We need the fore-and-aft beam of a spraying drone's centre frame, 800 a year, identical left and right. Datum: mid-length, on the beam's axis.

- Ends: corner pieces plug in. Their tongues are 38 mm long, 16.2 mm thick and 55.6 mm high, and their shoulders stand 492 mm apart. M5 threads lie 14 and 31 mm from each end, 14 mm above and below the axis.
- Inner face: two tank supports centred at ±117 mm, each with M4 threads at ±16 mm along and ±20 mm in height.
- Inner face: a cross bar with an M5 thread at +146.5 mm, on the axis.
- Inner face: push-in cable ties at ±24 mm, for 5.5 mm holes.
- Inner face: a battery guide at +215 mm, screwed into the tongue's threads there.

At full lift the beam bends upright with up to 240 N m at the tank-support screws. It gets wet with pesticide and is hosed down.

Tongues that plug in call for a hollow beam, and upright bending calls for a tall one. Standard 20 x 60 x 1.5 mm box tube in 6061-T6 gives both, with a 17 x 57 mm inside that leaves play for glue. It's sawn to 492 mm, drilled in a jig and anodised against the chemicals.

At the ends the tongue backs the wall, so plain 5.5 mm holes go right through. Elsewhere the tube is empty, and a screw across it would squeeze the walls together. There the outer wall has a hole for the head, 7.5 mm for M4 and 9 mm for M5, and the screw clamps only the inner wall through 4.5 or 5.5 mm.

The weakest section is at the tank-support holes: about 2,770 mm³ remain, so 240 N m gives 87 MPa, well under the alloy's yield. The cable ties get 5.5 mm holes at ±24 mm; there is one more at -146.5 mm.

Pesticide and wash water get in through the open holes in the outer wall, and without a drain up to 4.8 mm would stay on the tube's floor, below the lowest hole. So a 5 mm hole at mid-length goes through both the bottom and the top wall, since the beam is turned over for the other side; about 2,830 mm³ remain there, still more than at the tank supports.

The part in CadQuery (millimetres):

```python
"""Side rail."""

import cadquery as cq

CLEAR = {3: 3.4, 4: 4.5, 5: 5.5, 6: 6.6, 8: 9.0}
HEAD_CLEAR = {4: 7.5, 5: 9.0}
BEAM_W, BEAM_H, BEAM_WALL = 20, 60, 1.5
RAIL_END = 246
TONGUE_SCREWS, TONGUE_SCREW_Z = (14, 31), 14
SADDLE_Y = 117
SADDLE_SCREW_Y, SADDLE_SCREW_Z = 16, 20
BAR_Y = 146.5
TIE_Y = 24
SPARE_HOLES_Y = (-BAR_Y, -TIE_Y, TIE_Y)
DRAIN_D = 5  # through bottom and top, as the beam is turned over for the other side
SIDES = (1, -1)


def far_wall(spots, d):
    """For a screw that holds by the far wall of a box tube: its head goes in through the near one."""
    near = cq.Workplane("YZ", origin=(BEAM_W / 2, 0, 0)).pushPoints(spots).circle(HEAD_CLEAR[d] / 2).extrude(-(BEAM_WALL + 1))
    far = cq.Workplane("YZ", origin=(-BEAM_W / 2, 0, 0)).pushPoints(spots).circle(CLEAR[d] / 2).extrude(BEAM_WALL + 1)
    return near.union(far)


TONGUE_ROWS = [(step, side * TONGUE_SCREW_Z) for step in TONGUE_SCREWS for side in SIDES]
SADDLE_ROWS = [(a * SADDLE_SCREW_Y, b * SADDLE_SCREW_Z) for a in SIDES for b in SIDES]
RAIL_TONGUE_SPOTS = [(end * (RAIL_END - step), z) for end in SIDES for step, z in TONGUE_ROWS]
RAIL_SADDLE_SPOTS = [(end * SADDLE_Y + y, z) for end in SIDES for y, z in SADDLE_ROWS]

through_holes = (
    cq.Workplane("YZ")
    .pushPoints(RAIL_TONGUE_SPOTS + [(y, 0) for y in SPARE_HOLES_Y])
    .circle(CLEAR[5] / 2)
    .extrude(BEAM_W / 2, both=True)
)
drain = cq.Workplane("XY").circle(DRAIN_D / 2).extrude(BEAM_H / 2, both=True)

result = (
    cq.Workplane("XZ")
    .rect(BEAM_W, BEAM_H)
    .rect(BEAM_W - 2 * BEAM_WALL, BEAM_H - 2 * BEAM_WALL)
    .extrude(RAIL_END, both=True)
    .cut(through_holes)
    .cut(far_wall(RAIL_SADDLE_SPOTS, 4))
    .cut(far_wall([(BAR_Y, 0)], 5))
    .cut(drain)
)
```
